We need a click that holds a drone's folding arm both open and folded. The arm's round root has a 10.1 mm radius and two notches 140° apart, each 1 mm deep with a 3.05 mm radius.

Take the hinge axis as origin, with x running through the notch in use. The hull offers three fixed posts: 4.7 mm across at (14.9, −15), 4 mm at (22, −20.05) and 2.5 mm at (14.2, −19.3). The free height between hull ribs and roof is 5.55 mm. On the +y side a hull wall passes 9.9 mm from the hinge axis, square to a line at 51° from x.

The arm must resist 2.5 N at 50.3 mm from the hinge, in either direction, yet yield to a hand. The part stays loaded in both positions for the product's life, outdoors and sometimes damp. Two of the four corners are mirror images, and one part should serve all of them. That makes 400,000 a year.

Lasting load rules out a plastic finger, which would creep, and damp rules out plain spring steel. I use hard 301 stainless strip, 0.6 mm thick and 5.4 mm wide, sheared and bent across the grain.

The strip forms an L round the 4.7 mm post. One leg lies against the two smaller posts, and the other reaches up to the root and ends in a nose. Every bend has a 2.4 mm inside radius, four times the thickness. That gives the nose an outside radius of 3.0 mm, which fits the 3.05 mm notch. In the notch its flanks slope at 52° and 42°, so it climbs out either way.

The target is 2.5 x 50.3 = 126 N mm. With about 9 N on the nose I expect 160 N mm, to be tested because friction has a large share. A strip bent to the shape that it has in the notch would press with 0 N. So the program draws the spring free, with the corner of the L opened from 90° to 95.5°. That sets the free nose about 1.4 mm further toward the hinge, and pressing it back gives the 9 N. The section is the same from both faces, so the spring turns over for the mirrored corners.

The part in build123d (millimetres):

```python
"""Detent spring, free, as it is made: the hinge axis is x = y = 0, and the strip's width is centred on z = 0. The notch presses its nose back."""

import math
from build123d import *

LEAF_T, LEAF_R, LEAF_Z = 0.6, 2.4, (33.6, 39)  # strip, inside radius of its bends, heights of its edges in the drone (only their difference counts here)
LEAF_POST, LEAF_LEG, LEAF_TIP = (14.9, -15), 9, 0.7  # the post in its corner; the straight lengths at its ends
NOSE_ANGLE, PRELOAD = 52, 5.5  # slope of the nose in the notch; degrees by which the corner springs open when it is free
TIP_ANGLE = 42  # slope of the nose's free end, which stays clear of the hull's wall when it is lifted
NOTCH_DEPTH = 1
ROOT_R = 10.1


def tan(degrees):
    return math.tan(math.radians(degrees))


def polar(radius, degrees):
    return radius * math.cos(math.radians(degrees)), radius * math.sin(math.radians(degrees))


def detent_line():
    """The corners of the detent spring's middle line, from its leg to its tip."""
    (x, y), r = LEAF_POST, LEAF_R + LEAF_T / 2
    centre, half = ROOT_R - NOTCH_DEPTH + LEAF_R + LEAF_T, (NOSE_ANGLE + TIP_ANGLE) / 2
    u, v = polar(r / math.cos(math.radians(half)), 180 + NOSE_ANGLE - half)
    point, (dx, dy) = centre + u, polar(r * tan(half) + LEAF_TIP, 90 - TIP_ANGLE)
    pressed = [(x - r, v + (point - x + r) / tan(NOSE_ANGLE)), (point, v), (point + dx, v + dy)]  # in the notch; free, they swing toward the hinge about the post
    c, s = polar(1, PRELOAD)
    return [(x + LEAF_LEG, y - r), (x - r * tan(45 - PRELOAD / 2), y - r), *[(x + (a - x) * c - (b - y) * s, y + (a - x) * s + (b - y) * c) for a, b in pressed]]


with BuildPart() as spring:
    with BuildSketch():
        with BuildLine():
            FilletPolyline(*detent_line(), radius=LEAF_R + LEAF_T / 2)
        trace(line_width=LEAF_T)
    extrude(amount=(LEAF_Z[1] - LEAF_Z[0]) / 2, both=True)

result = spring.part
```
